A drone's folding arm clicks into its open and shut positions. Inside the hinge barrel a spring presses this part against a fixed cam; it turns with the arm and rises and falls.

- Fixed cam: 10 mm across, with two opposite recesses 1.3 mm deep. Each has a floor 66 degrees wide and helical flanks that rise over 32 degrees. Between them stands a hub 4.8 mm across, level with the cam's face.
- The arm must turn 27 degrees each way from the middle of a recess before the climb begins.
- Barrel: bore 9.95 mm at its narrow end, with two opposite plastic keys 2 mm wide whose tips are 4.15 mm from the axis.
- Hinge pin through the middle: 4 mm.
- Spring: 8 mm outside, 1.2 mm wire; 46 N at rest and 82 N at the top of the climb.
- Torque up to 0.3 N m, through the keys.
- Greased, thousands of folds.
- 24,000 a year, four to a drone.

Helical flanks on a part under 10 mm across suit metal injection moulding, which forms them without cutting at 24,000 a year. The steel is 42CrMo4, hardened because the lobes slide under load at every fold, then blackened.

Two opposite lobes, 1.3 mm high, fit the recesses. They start 2.7 mm from the axis, 0.3 mm clear of the hub. Their tips are 12 degrees wide, and 33 - 6 = 27 degrees gives the free turn asked for. The flanks match the fixed cam's 32 degrees, so contact spreads over a surface. At the top, 82 N on two tips of 3.5 mm² together is 23 MPa.

The disc behind the lobes is 2 mm thick, 9.8 mm across and bored 4.2 mm, so it slides freely on the pin and in the barrel. Two notches 2.2 mm wide ride on the keys. At 0.3 N m each key takes 300 / (2 x 4.5) = 33 N on about 1.5 mm², or 22 MPa, which the plastic bears. A 0.3 mm chamfer breaks the outer edge on the spring's side.

The part in CadQuery (millimetres):

```python
"""Sliding cam. Two notches ride on the barrel's keys."""

import math
import cadquery as cq

CAM_D = 10
CAM_THICK = 2
CAM_KEY = (2, 4.15)
LOBE_HEIGHT, LOBE_FROM = 1.3, 2.7
LOBE_TIP = 6
LOBE_RAMP = 32
PIN_D = 4


def lobes(tip, inner, base_z):
    """Two opposite lobes with helical flanks, pointing down from base_z; tip is half the angle of their ends."""
    def sector(share):
        half = tip + share * LOBE_RAMP
        z = base_z - (1 - share) * LOBE_HEIGHT
        points = []
        for side, r in ((1, 1), (1, CAM_D), (0, CAM_D), (-1, CAM_D), (-1, 1)):
            angle = math.radians(90 + side * half)
            points.append(cq.Vector(r * math.cos(angle), r * math.sin(angle), z))
        return cq.Wire.makePolygon(points, close=True)

    loft = cq.Solid.makeLoft([sector(share) for share in (0, 0.3, 0.6, 0.9, 1.2)])
    core = cq.Workplane("XY", origin=(0, 0, -9)).circle(inner).extrude(18)
    lobe = cq.Workplane(obj=loft).cut(core)
    return [lobe, lobe.rotate((0, 0, 0), (0, 0, 1), 180)]


width, reach = CAM_KEY

cam = (
    cq.Workplane("XY", origin=(0, 0, -LOBE_HEIGHT))
    .circle((CAM_D - 0.2) / 2)
    .extrude(LOBE_HEIGHT + CAM_THICK)
    .faces(">Z")
    .edges()
    .chamfer(0.3)
)

around_lobes = cq.Workplane("XY", origin=(0, 0, -2)).box(18, 18, 2, centered=(True, True, False))
for lobe in lobes(LOBE_TIP, LOBE_FROM, 0):
    around_lobes = around_lobes.cut(lobe)

bore = cq.Workplane("XY", origin=(0, 0, -2)).circle((PIN_D + 0.2) / 2).extrude(6)
notches = (
    cq.Workplane("XY", origin=(0, 0, -2))
    .pushPoints([(reach + 1.35, 0), (-reach - 1.35, 0)])
    .rect(3, width + 0.2)
    .extrude(6)
    .edges("|Z")
    .fillet(0.3)
)

result = cam.cut(around_lobes).cut(bore).cut(notches)
```
